- Keeps the gear teeth of a pressure gauge on one flank by a light, steady torque on the pointer shaft.
- The shaft turns 270° from zero to full scale, with stops 20° below and 38° above. Rising pressure unwinds the spring.
- Torque: at least 0.03 N mm at full scale, to beat the pointer's imbalance of 0.011; at most 0.1 at zero, because torque adds friction. The shaft can be wound up before the outer end is fixed.
- Inner anchor: a straight slit that grips 0.8 mm deep, in a 6 mm collar on the shaft, 2.1 mm off the axis.
- Outer anchor: a straight slit with the same grip in a fixed stud, on a line 8.5 mm off the axis.
- Nearest obstacle: pillars, 10.7 mm from the axis.
- -40 to +60 °C, dry; 40,000 a year.

Torque has to stay within a factor of about three while the shaft makes three quarters of a turn. That calls for a soft spring wound up well beforehand.

Strip of 0.05 × 0.8 mm in 301 spring steel, coiled 5¼ turns at mid-scale, has about 184 mm of free length. Its rate is 190,000 × 8.3e-6 / 184 = 0.0086 N mm per radian. Wound up by 510° it gives 0.077 N mm at zero, and 0.036 at full scale. The stress at zero is 6 × 0.077 / (0.8 × 0.05²) = 231 MPa, low for this steel.

The 0.8 mm width matches the grip of both slits. Each end is a straight tail of 4.4 mm, so it lies flat in its slit and is not kinked when pinched. At mid-scale the coils stand 0.6 mm apart, and the last half turn sweeps out to the stud. The farthest point then lies 9.6 mm from the axis, clear of the pillars. Relaxed, the outer end stands 12.3 mm from the axis; winding up brings it inside the pillars.

Relaxed in this mid-scale shape, though, the spring would rub coil on coil. Winding it up by 510° adds 8.9 / 184 = 0.048 per mm to the curvature, which shrinks the half turns from radii of 4.3 to 7.6 mm to radii of 3.6 to 5.6. The outer end then falls about 3.5 mm short of the stud, and pulling it there drags the coils together on the far side.

So the relaxed shape is opened to about 4.2 turns, and the spring takes the shape of 5¼ turns at mid-scale, wound up by 375°. Each bend keeps its length and loses 6.54 / 184 = 0.036 per mm of curvature: the nine half turns then have radii of 5.1 to 8.8 mm, and the last sweep 10.4. Rate and torques stay the same. At zero, 135° further on, the outer end would still fall 1.3 mm short. Pulling it to the stud narrows the tightest gap, between the outer coils, from 0.45 to about 0.1 mm, so they stay apart. The model below has the relaxed shape.

The model, in OpenSCAD:

```openscad
// Hairspring, relaxed.

$fn = 360;

HAIR_T = 0.05;
HAIR_W = 0.8;
HAIR_PITCH = 0.6;
HAIR_HALF_TURNS = 9;
HAIR_TAIL = 4.4;
COLLET_SLIT_X = 2.1;
STUD_X = 8.5;
HAIR_WIND = 375;  // degrees, from relaxed to mid-scale
HAIR_START = [COLLET_SLIT_X + HAIR_T / 2, -HAIR_TAIL / 2];
HAIR_RADII = [for (k = [0 : HAIR_HALF_TURNS - 1]) HAIR_START.x + (HAIR_TAIL + HAIR_PITCH * k) / 2];
// Bends (radius, angle) in place at mid-scale, from collet to stud
PLACED_BENDS = [
    [HAIR_START.x, 90],
    for (r = HAIR_RADII) [r, 180],
    [(HAIR_RADII[HAIR_HALF_TURNS - 1] + STUD_X) / 2, 180]
];
HAIR_FREE_L = [for (b = PLACED_BENDS) b[0]] * [for (b = PLACED_BENDS) b[1]] * PI / 180;
HAIR_UNBEND = HAIR_WIND * PI / 180 / HAIR_FREE_L;

// Relaxed, each bend keeps its length and has less curvature, all by the same amount
HAIR_BENDS = [
    for (b = PLACED_BENDS)
        let (share = 1 - HAIR_UNBEND * b[0])
        [b[0] / share, b[1] * share]
];

// Angle, seen from its centre, at which bend i begins
function bend_start(i) = i == 0 ? 0 : bend_start(i - 1) + HAIR_BENDS[i - 1][1];

// Each bend leaves the one before it on a common tangent
function bend_centre(i) =
    i == 0
        ? HAIR_START + [-HAIR_BENDS[0][0], HAIR_TAIL]
        : bend_centre(i - 1)
            + (HAIR_BENDS[i - 1][0] - HAIR_BENDS[i][0]) * [cos(bend_start(i)), sin(bend_start(i))];

// End of the outer tail, which leaves the last bend on its tangent
function tail_end(side) =
    let (
        last = len(HAIR_BENDS) - 1,
        a = bend_start(last + 1)
    )
    bend_centre(last)
        + (HAIR_BENDS[last][0] + side) * [cos(a), sin(a)]
        + HAIR_TAIL * [-sin(a), cos(a)];

// One face of the strip, side away from its centreline
function strip_edge(side) = [
    HAIR_START + [side, 0],
    for (i = [0 : len(HAIR_BENDS) - 1])
        let (
            r = HAIR_BENDS[i][0] + side,
            sweep = HAIR_BENDS[i][1],
            start = bend_start(i),
            centre = bend_centre(i),
            steps = ceil($fn * sweep / 360)
        )
        for (j = [(i == 0 ? 0 : 1) : steps])
            let (a = start + sweep * j / steps)
            centre + r * [cos(a), sin(a)],
    tail_end(side)
];

function reversed(points) = [for (i = [len(points) - 1 : -1 : 0]) points[i]];

module spring() {
    linear_extrude(height = HAIR_W, center = true)
        polygon(concat(strip_edge(HAIR_T / 2), reversed(strip_edge(-HAIR_T / 2))));
}

spring();
```
